The open end of a small air cylinder needs a removable lid that withstands 8 bar and also stops the piston, which arrives with up to 380 N on a ring 11 mm across. A 25 mm bore circlip, 1.2 mm thick, bears on the lid's outer face; below that face the housing offers a 25 mm recess with a shoulder at 1.0 mm, then a lead-in cone that narrows from 24.4 mm and ends at 1.82 mm, then a 23.8 H8 bore for a 22 × 1 O-ring, and an airway that opens 4.35 mm down and must stay clear. The 11 mm ring has to come to rest 2.0 mm below the outer face, with the piston's crown, 19.94 mm wide, 0.2 mm behind it. Around the crown sits a ring magnet 22 mm across, whose face then stands 4.1 mm below the outer face and must not be touched. The lid stays visible on the machine, and 1,500 are made a year.

Two jobs meet here, closing the bore and stopping the piston, in less than 4.1 mm of depth. The cover is 3.9 mm thick and hollowed to 20.5 mm, leaving a 2 mm web. The piston's crown stands inside the hollow, which saves 1.9 mm of cylinder length.

Stainless steel 303 turns easily and keeps the exposed face free of rust. It is also stiff enough for the thin web to serve as the stop. Hollow and O-ring groove are cut on the bar before parting, and the visible side is faced afterwards.

A flange of 24.9 × 0.9 mm fits the recess with 0.1 mm left above the shoulder, so air pressure seats the cover on the circlip. The groove is 22.2 mm in diameter and 1.4 mm wide, with 0.85 mm of wall behind it. A 0.3 mm chamfer leads the spigot into the bore.

The part in build123d (millimetres):

```python
"""Cover."""

from build123d import *

LEAD_IN = 0.3
RECESS_D = 25
COVER_BORE_D = 23.8
COVER_D, COVER_SPIGOT_D = RECESS_D - 0.1, COVER_BORE_D - 0.08
COVER_T, COVER_FLANGE, COVER_WEB, COVER_HOLLOW_D = 3.9, 0.9, 2, 20.5  # hollow for the piston's crown
COVER_GROOVE_D = 22.2
COVER_GROOVE_W = 1.4
COVER_GROOVE_AT = 1.9
DOWN = (Align.CENTER, Align.CENTER, Align.MAX)


def bore(d, depth, lead_in=0):
    """A flat-bottomed hole at each current location."""
    Cylinder(d / 2, depth, align=DOWN, mode=Mode.SUBTRACT)
    if lead_in:
        Cone(d / 2, d / 2 + lead_in, lead_in, align=DOWN, mode=Mode.SUBTRACT)


with BuildPart() as cover:
    Cylinder(COVER_SPIGOT_D / 2, COVER_T, align=DOWN)
    chamfer(cover.edges().filter_by(GeomType.CIRCLE).sort_by(Axis.Z)[0], LEAD_IN)
    Cylinder(COVER_D / 2, COVER_FLANGE, align=DOWN)
    with BuildSketch(Plane.XZ):
        with Locations((COVER_GROOVE_D / 2, -COVER_GROOVE_AT)):
            Rectangle(COVER_D / 2, COVER_GROOVE_W, align=(Align.MIN, Align.MAX))
    revolve(axis=Axis.Z, mode=Mode.SUBTRACT)
    with Locations((0, 0, -COVER_WEB)):
        bore(COVER_HOLLOW_D, COVER_T - COVER_WEB)

result = cover.part
```
